A drone's satellite antenna stands on a thin rod, clear of the battery currents. This part fixes the rod to the deck. Heights are above the deck's top.

- Deck: 2 mm aluminium plate with two 3.4 mm holes, 20 mm apart, for M3 screws with nuts below.
- Rod: solid, 5 mm across, upright, midway between the holes.
- Antenna: 40 g, its middle at 147 mm.
- A knock of 30 N from any side on the antenna must do no damage.
- Rain, spray mist, and vibration from the motors.
- 200 a year.

The knock decides the sizes: 30 N x 147 mm = 4.4 N m at the deck. A round flange with a tall boss, turned from 6061-T6 bar, takes it from any side.

The flange is 28 mm across and 3 mm thick. Tipping over its edge, it pulls a screw with no more than about 190 N, which M3 holds easily. Two 3.4 mm holes match the deck.

The boss is 11 mm across and 26 mm high. Its socket is 5.1 mm wide for a glue line and 16 mm deep, over three times the rod's diameter, so the rod stands straight and the glue has length to work with. At the socket's floor, 10 mm above the deck, the boss sees about 33 MPa in the knock. Its top tapers over the last 7 mm, where little load is left to carry. The screw heads clear the boss by 1.7 mm.

The model, in CadQuery:

```python
"""Mast base."""

import cadquery as cq

M3_CLEAR = 3.4
LEAD_IN = 0.5
SOCKET_PLAY = 0.1
MAST_D = 5
MAST_FOOT_D, MAST_FOOT_T, MAST_BOSS_D, MAST_BOSS_H, MAST_SOCKET, MAST_SCREWS = 28, 3, 11, 26, 16, 20

socket, floor = (MAST_D + SOCKET_PLAY) / 2, MAST_BOSS_H - MAST_SOCKET
base = (
    cq.Workplane("XZ")
    .polyline([
        (0, 0),
        (MAST_FOOT_D / 2, 0),
        (MAST_FOOT_D / 2, MAST_FOOT_T - LEAD_IN),
        (MAST_FOOT_D / 2 - LEAD_IN, MAST_FOOT_T),
        (MAST_BOSS_D / 2, MAST_FOOT_T),
        (MAST_BOSS_D / 2, MAST_BOSS_H - 7),
        (socket + 1.5, MAST_BOSS_H),
        (socket, MAST_BOSS_H),
        (socket, floor),
        (0, floor),
    ])
    .close()
    .revolve(360, (0, 0, 0), (0, 1, 0))
    .copyWorkplane(cq.Workplane("XY", origin=(0, 0, MAST_FOOT_T)))
    .rarray(MAST_SCREWS, 1, 2, 1)
    .hole(M3_CLEAR)
)

result = base
```
